The side of a welding cart's control cabinet needs a door that also carries the socket for the teach pendant.

Seen from outside, from the middle of the opening (x right, y up):
- Opening 327 × 260 mm, between two posts, a rail above and the cart's deck below. The outer faces of posts and rail are flush, and the posts' corners are rounded at 4 mm.
- Hinge: a 5 mm vertical rod at x −146.5, 7 mm behind the outer face. The door must swing 140° without touching the post.
- Closing: the free edge meets a stop 14.1 mm behind the outer face.
- Latch: flush body 20 × 60 at (115.5, −5), held by two M3 studs 38 mm above and below its middle.
- A recess for the pendant's socket is welded on behind: clear window 76 × 72 at (−91, 83).
- 3 mm sponge seals fill the gap round the door.
- Dust and spatter outside; 300 a year.

A shallow tray suits this: 1.5 mm DC01, laser cut, with four edges bent back. The folded rim stiffens the sheet, gives the hinge rod something to pass through, and reaches the stop. At 323 × 256 mm the door leaves 2 mm all round.

The depth of 14 mm follows from the stop, and puts the rod midway through it. As the door opens, its front corner sweeps past the post at √(15² + 7²) = 16.6 mm from the rod. The post's face is 17 mm away, so the corner clears it. The tightest point comes at the end of the swing: at 140° the door's outer face passes the post's rounded corner by only 0.2 mm as drawn. The rod's play is more than that, 0.15 mm in the door and 0.1 mm in rail and deck, so the door can touch the post and misses the brief. The rod must move 1 mm further from the post, to x −145.5, in door, rail and deck alike. That leaves 0.8 mm at 140°, and the front corner, then 17.5 mm from the rod, still clears the post's face at 18 mm.

The rod runs in 5.3 mm holes in the upper and lower rim. They are drilled after bending: their edge lies 1.35 mm from the bend, which would pull a hole cut in the flat out of round. The latch gets a 20.6 × 60.6 cut-out and two 3 mm holes for its studs. The recess has a plain window with 2 mm corners, cut in the same pass. Relieved corners let the four bends meet without tearing.

The model, in CadQuery:

```python
"""Left door, seen from outside: x to the right and y up from its middle; z = 0 is the sheet's inner face, 1.5 behind the outer one."""

import math
import cadquery as cq

DECK_TOP = 210
FRAME = 30
PLATE_T = 10  # the cabinet's top plate, which lies on the posts
CABINET_FRONT, CABINET_REAR, CABINET_TOP = 3, 390, 510
CABINET_D = CABINET_REAR - CABINET_FRONT
POST_TOP = CABINET_TOP - PLATE_T
DOOR_GAP, DOOR_T, DOOR_DEPTH = 2, 1.5, 14
DOOR_H = POST_TOP - FRAME - DECK_TOP - 2 * DOOR_GAP
SIDE_DOOR_W = CABINET_D - 2 * FRAME - 2 * DOOR_GAP
HINGE_D = 5
HINGE_INSET = 15
HINGE_DEPTH = 5.5
LATCH_INSET, LATCH_Y, LATCH_W, LATCH_H, LATCH_STUD = 48, -5, 20, 60, 38
PENDANT_RECESS = (-91, 83, 76, 72, 45)  # middle x, y, width, height, depth


def oblong(width, height, x, y, radius):
    """A cutter for a window with rounded corners in the flat of the sheet."""
    return cq.Workplane("XY").box(width, height, 4 * DOOR_T).edges("|Z").fillet(radius).translate((x, y, 0))


def wall(length, edge, depth, t):
    """The bend and flange on the +y side of a tray, from the flat's edge at y = edge."""
    half = length / 2
    s = math.sqrt(0.5)
    bend = (
        cq.Workplane("YZ", origin=(0, edge, -t))
        .moveTo(0, t)
        .lineTo(0, 2 * t)
        .threePointArc((2 * t * s, 2 * t * s), (2 * t, 0))
        .lineTo(t, 0)
        .threePointArc((t * s, t * s), (0, t))
        .close()
        .extrude(half, both=True)
    )
    wing = 2 * t - 0.25
    flange = (
        cq.Workplane("XZ", origin=(0, edge + 2 * t, 0))
        .polyline([
            (-half, -t),
            (half, -t),
            (half + wing, -t - wing),
            (half + wing, t - depth),
            (-half - wing, t - depth),
            (-half - wing, -t - wing),
        ])
        .close()
        .extrude(t)
    )
    return bend.union(flange)


def pan(width, length, depth, thickness):
    """A tray of these outside sizes, bent at a radius of one thickness, with relieved corners."""
    t = thickness
    x, y = width / 2 - 2 * t, length / 2 - 2 * t
    tray = cq.Workplane("XY").rect(2 * x, 2 * y).extrude(t).edges("|Z").chamfer(t)
    long_wall = wall(2 * (x - t), y, depth, t)
    short_wall = wall(2 * (y - t), x, depth, t)
    for side, angle in ((long_wall, 0), (short_wall, 90), (long_wall, 180), (short_wall, 270)):
        tray = tray.union(side.rotate((0, 0, 0), (0, 0, 1), angle))
    return tray


latch_x = SIDE_DOOR_W / 2 + DOOR_GAP - LATCH_INSET

door = (
    pan(SIDE_DOOR_W, DOOR_H, DOOR_DEPTH, DOOR_T)
    .cut(oblong(LATCH_W + 0.6, LATCH_H + 0.6, latch_x, LATCH_Y, 1))
    .cut(oblong(PENDANT_RECESS[2], PENDANT_RECESS[3], PENDANT_RECESS[0], PENDANT_RECESS[1], 2))
)

pivots = (
    cq.Workplane("XZ")
    .center(HINGE_INSET - SIDE_DOOR_W / 2, -HINGE_DEPTH)
    .circle((HINGE_D + 0.3) / 2)
    .extrude(DOOR_H, both=True)
)
studs = (
    cq.Workplane("XY")
    .pushPoints([(latch_x, LATCH_Y + v * LATCH_STUD) for v in (-1, 1)])
    .circle(3 / 2)
    .extrude(2 * DOOR_T, both=True)
)

result = door.cut(pivots).cut(studs)
```
